This is the front of a robot's head: it closes the hood, frames a tinted visor and leaves the depth camera a free view. The hood's front edge is 47 mm ahead of the head's pan axis; its outline is 94 mm high, 90 mm wide at the chin and 166 mm at the brow, with 18 mm corners and 2.5 mm walls, and inside it two lugs with M3 threads face forward at 25 mm, 36 mm to each side and 70 mm above the chin. The visor, 1.5 mm thick, 30 mm high and 97 to 113 mm wide, has its back at 28 mm and its lower edge 54.5 mm above the chin, while the camera's front is at 44 mm, with lenses 8 mm across, 24 mm above the chin and up to 32 mm from the middle; 100 heads a year are built, and no screw should show.

The visor lies deep in the head and the camera close behind its front, so the face is a 2 mm plate with a funnel set back into it. Its outline leaves 0.3 mm to the hood's walls, and it ends 0.5 mm behind their edge.

The funnel's floor is 3 mm thick and rests on the two lugs. Countersunk M3 screws hold it there, and the visor goes over them on double-sided tape, so they are hidden but can still be reached. The visor has 0.5 mm of play all round.

For the camera I cut a slot of 78 × 14 mm. The outer lenses end 36 mm from the middle, so 3 mm is left beside them. The slot widens to 81 × 17 mm at the front, to keep its edge out of the view.

Sintered PA12 forms the slanted funnel without a tool; filler and paint give the finish.

The part in build123d (millimetres):

```python
"""Head face. A deep-set visor above, the camera's slot in the chin."""

from build123d import *

CLEARANCE = {2: 2.4, 2.5: 2.9, 3: 3.4, 4: 4.5, 5: 5.5, 6: 6.6}
HEAD_X = (-36, 47)
HEAD_H = 94
HEAD_CHIN = 45
HEAD_BROW = 83
HEAD_CORNER = 18
HEAD_WALL = 2.5
HEAD_LUGS = [(-36, 70), (36, 70)]
VISOR_X = 28
HEAD_CAMERA_AT = (19, 0, 24)


def both_sides(half):
    return half + [(-u, *rest) for u, *rest in reversed(half)]


def outline(*corners):
    """A polygon; a third number rounds that corner."""
    with BuildSketch() as s:
        Polygon(*[c[:2] for c in corners], align=None)
        for c in corners:
            if len(c) > 2 and c[2] > 0:
                fillet(s.vertices().sort_by_distance((c[0], c[1], 0))[0], c[2])
    return s.sketch


def rect(u0, u1, v0, v1, r=0):
    return outline((u0, v0, r), (u1, v0, r), (u1, v1, r), (u0, v1, r))


def pad(w, h, r=0, at=(0, 0)):
    return rect(at[0] - w / 2, at[0] + w / 2, at[1] - h / 2, at[1] + h / 2, r)


ADD = Mode.ADD
CUT = Mode.SUBTRACT
DOWN = (Align.CENTER, Align.CENTER, Align.MAX)


def extrude_x(sketch, x0, x1, mode=ADD):
    """The sketch's coordinates are y and z."""
    extrude(Plane.YZ.offset(x0) * sketch, x1 - x0, dir=(1, 0, 0), mode=mode)


def frame(origin, z, x=None):
    return Plane(origin, x_dir=x, z_dir=z).location


def on_x(x, out, points):
    """Places on a face, each with its z out of the material."""
    return [frame((x, y, z), (out, 0, 0), (0, 1, 0)) for y, z in points]


def drilled(places, d, depth):
    with Locations(*places):
        Cylinder(d / 2, depth, align=DOWN, mode=CUT)


def countersunk(places, m, depth):
    drilled(places, CLEARANCE[m], depth)
    with Locations(*places):
        Cone(m / 2, 1.12 * m, 0.62 * m, align=DOWN, mode=CUT)


def head_section(inset=0):
    with BuildSketch() as s:
        add(outline(*both_sides([(HEAD_CHIN, 0, HEAD_CORNER), (HEAD_BROW, HEAD_H, HEAD_CORNER)])))
        if inset:
            offset(amount=-inset)
    return s.sketch


def visor_outline(grow=0):
    return outline(*both_sides([(49 + grow, 54 - grow, 5 + grow), (57 + grow, 85 + grow, 7 + grow)]))


front = HEAD_X[1] - 0.5
mouth = lambda grow: outline(*both_sides([(55 + grow, 44 - grow, 5 + grow), (74 + grow, HEAD_H - 4.8 + grow, 13 + grow)]))
with BuildPart() as p:
    extrude_x(head_section(HEAD_WALL + 0.3), front - 2, front)
    loft([Plane.YZ.offset(VISOR_X - 3) * visor_outline(1.5), Plane.YZ.offset(front - 1) * mouth(1.5)], ruled=True)
    loft([Plane.YZ.offset(VISOR_X) * visor_outline(), Plane.YZ.offset(front) * mouth(0)], ruled=True, mode=CUT)
    loft([Plane.YZ.offset(x) * pad(w, h, h / 2 - 0.1, (0, HEAD_CAMERA_AT[2])) for x, w, h in ((front - 2, 78, 14), (front, 81, 17))], ruled=True, mode=CUT)
    countersunk(on_x(VISOR_X, 1, HEAD_LUGS), 3, 3)

result = p.part
```
